Design the fixed catch that a cabinet door locks onto; there are three on a door, 1,800 a year, and one alone must hold a 735 N pull. It mounts in a 2 mm post through an opening 4.6 mm wide that runs from 18.3 mm below to 22.3 mm above the catch's middle, with a 4.2 mm hole 29 mm above the middle and 4.8 mm right of the opening's left edge; the inside of the post's side wall is 13.3 mm from that edge, and its bend has an inside radius of 2 mm. In front of the post, a 3 mm thick locking rod lies 14 to 17 mm out, and the door's skin is 24.8 mm out. Locked, the rod's edge stands 6.5 mm from the middle, above it on some doors' rods and below it on others; open, it leaves at least 15.5 mm either way.

A flat blade through the slot, with a foot behind the post, carries the pull by bearing on the sheet and not through the rivet. Both are one piece of 2 mm S355, laser cut, bent once, tumbled and zinc plated.

The blade's shoulders stop the rod at 14 mm. Beyond them an 8 mm neck leads to a barb whose back lies at 17.5 mm, so the 3 mm rod has 0.5 mm of play. The barb is the same above and below, so one part serves rods from either side. It reaches 13 mm each way, clears the open rod by 2.5 mm, and its sloped corners draw the door in.

The rod bears about 7.75 mm off centre. So 735 N gives 5.7 Nm on the neck's 21.3 mm³, or 267 MPa, plus 46 MPa of tension: 313 MPa against a yield of 355.

A 4 mm toe hooks in front of the opening's lower edge, and a single rivet above locks it.

The part in CadQuery (millimetres):

```python
"""Keeper. Hooked into the post by its toe and riveted above. Its shoulders stop the door; a rod slides behind either ramped barb.
x is measured from the blade's left face, 0.3 mm right of the opening's left edge; y from the post's front face, negative toward the door; z from the catch's middle."""

import cadquery as cq

FRAME_T = 2
POST_X = 337
SMALL_RIVET = 4
RIVET_PLAY = 0.2
DOOR_FACE = -26
DOOR_T = 1.2
KEEPER_X = 322
KEEPER_H = 36
KEEPER_RIVET = (326.5, 29)
NECK = 4
BARB_FLAT = 9
BARB_TIP = 13
TOE = 4
ROD_Y = -17
ROD_T = 3
PLAY = 0.3
RUN = 0.5
SKIN = DOOR_FACE + DOOR_T


t, x, h = FRAME_T, POST_X - 4 - KEEPER_X, KEEPER_H / 2
shoulder, barb, tip = ROD_Y + ROD_T, ROD_Y - RUN, SKIN + 1.5

folded = (
    cq.Workplane("XY")
    .moveTo(t, shoulder)
    .lineTo(t, FRAME_T - t)
    .tangentArcPoint((2 * t, FRAME_T), relative=False)
    .lineTo(x, FRAME_T)
    .lineTo(x, FRAME_T + t)
    .lineTo(2 * t, FRAME_T + t)
    .tangentArcPoint((0, FRAME_T - t), relative=False)
    .lineTo(0, shoulder)
    .close()
    .extrude(h, both=True)
)

flange = (
    cq.Workplane("XZ", origin=(0, FRAME_T, 0))
    .polyline([
        (-2, h + t), (2 * t, h + t), (2 * t, 0),
        (x, 0), (x, KEEPER_RIVET[1] + 7), (-2, KEEPER_RIVET[1] + 7),
    ])
    .close()
    .moveTo(KEEPER_RIVET[0] - KEEPER_X, KEEPER_RIVET[1])
    .circle((SMALL_RIVET + RIVET_PLAY) / 2)
    .extrude(-t)
)

half = [(shoulder, NECK), (barb, NECK), (barb, BARB_FLAT), (barb - 1.5, BARB_TIP), (tip + 2, BARB_TIP), (tip, BARB_FLAT)]
barbs = (
    cq.Workplane("YZ")
    .polyline(half + [(u, -v) for u, v in half[::-1]])
    .close()
    .extrude(t)
)

toe = (
    cq.Workplane("YZ")
    .moveTo((-7 - PLAY) / 2, (-h - TOE) / 2)
    .rect(7 - PLAY, h + TOE)
    .extrude(t)
)

result = folded.union(flange).union(barbs).union(toe)
```
